- Guides a servo's lead out through the end wall, keeps dust out and saves the wires from a sharp bend.
- Datum: outer face of the wall, x = 0, outward positive, at the centre of the opening.
- Opening 6 wide and 3 high. It is split between two housing pieces that close on it; the wall is 1.25 thick in the upper piece and 1.37 in the lower.
- Inside: free space from the wall's inner face to x -2.7, 9.4 wide; the floor is level with the opening's lower edge.
- Outside: the tray leaves a relief 8 wide as far as x 2.2; beyond that only something that bends aside can pass.
- Lead: three round cores of 1.3 side by side, threaded through before soldering.
- Handled often, outdoors, in damp air. 200,000 a year.

The opening closes round the part, so a soft neck slightly too big for it seals without glue. EPDM stands weather and keeps its spring. The neck is 6.4 x 3.4 and is squeezed by 0.2 on every side.

A flange on each side of the wall holds it there. The two stand 1.29 apart, so the lower piece's wall pinches them by up to 0.08, which the rubber takes up. The outer one is 7.6 x 4.6 and 1.9 thick, inside the tray's relief. The inner one is 1 thick and does not reach below the neck, because the floor is in the way.

The passage is three round bores of 1.15, 1.3 apart, joined by a slit 0.5 high. Each bore is 0.15 under its core's size, so it grips the core. That steadies the lead, but a hard pull still reaches the solder joints.

The bores keep dust out where a plain slot does not: between the round cores and a slot's flat sides run four grooves, which let grains of about 0.3 pass. Here rubber fills the grooves. The slit is there because the cores touch and leave no room for a wall between them; the cores press rubber into what it leaves open.

A sleeve tapers out to x 5.2 and bends with the lead. Its last 1.7 mm is a slot that flares, so the cores curve over a mouth instead of an edge. The passage is straight, so a blade of the same section can core it.

The part in build123d (millimetres):

```python
"""Grommet."""

from build123d import *

WALL = 1.25
CORE_D = 1.3
NECK_W, NECK_H, NECK_PLAY = 6, 3, 0.04  # the case's notch
NECK_SQUEEZE, LEAD_GRIP = 0.2, 0.15  # the closed case squeezes the grommet all round, and the grommet grips the lead
SLIT_H = 0.5  # joins the three bores; above and below it rubber fills the grooves between the cores
FLANGE_W, FLANGE_H, FLANGE_T = 7.6, 4.6, 1.9
KEEPER_T = 1  # the grommet's flange inside the case
SLEEVE_ROOT, SLEEVE_END, SLEEVE_X = (6.2, 4), (5.8, 3.6), 5.2
MOUTH_L, MOUTH_START, MOUTH_FLARE = 1.7, 0.05, 0.4  # the lead bends over a flared mouth, which starts just clear of the bores


def passage():
    """The section of the grommet's passage: a bore for each core, joined by a slit."""
    with BuildSketch() as section:
        with GridLocations(CORE_D, 0, 3, 1):
            Circle((CORE_D - LEAD_GRIP) / 2)
        Rectangle(2 * CORE_D, SLIT_H)
    return section.sketch


def slot(flare):
    """The section of the mouth, round all three cores."""
    with BuildSketch() as section:
        SlotOverall(3 * CORE_D - LEAD_GRIP + flare, CORE_D - LEAD_GRIP + 2 * flare)
    return section.sketch


def mouth():
    """The passage's flared outer end."""
    with BuildPart() as flare:
        loft([Plane.YZ.offset(SLEEVE_X - MOUTH_L) * slot(MOUTH_START), Plane.YZ.offset(SLEEVE_X) * slot(MOUTH_FLARE)])
    return flare.part


inside = -WALL - NECK_PLAY
with BuildPart() as grommet:
    for x, size in ((FLANGE_T, SLEEVE_ROOT), (SLEEVE_X, SLEEVE_END)):
        with BuildSketch(Plane.YZ.offset(x)):
            RectangleRounded(*size, 1.2)
    loft()
    with BuildSketch(Plane.YZ):
        RectangleRounded(FLANGE_W, FLANGE_H, 0.6)
    extrude(amount=FLANGE_T)
    # Neck in the case's notch, and the flange that keeps it there
    with BuildSketch(Plane.YZ):
        Rectangle(NECK_W + 2 * NECK_SQUEEZE, NECK_H + 2 * NECK_SQUEEZE)
    extrude(amount=inside)
    with BuildSketch(Plane.YZ.offset(inside)):
        with Locations((0, -NECK_H / 2)):
            RectangleRounded(FLANGE_W, NECK_H + 0.8, 0.5, align=(Align.CENTER, Align.MIN))
    extrude(amount=-KEEPER_T)
    extrude(Plane.YZ.offset(inside - KEEPER_T) * passage(), amount=SLEEVE_X - MOUTH_L - inside + KEEPER_T, mode=Mode.SUBTRACT)
    add(mouth(), mode=Mode.SUBTRACT)

result = grommet.part
```
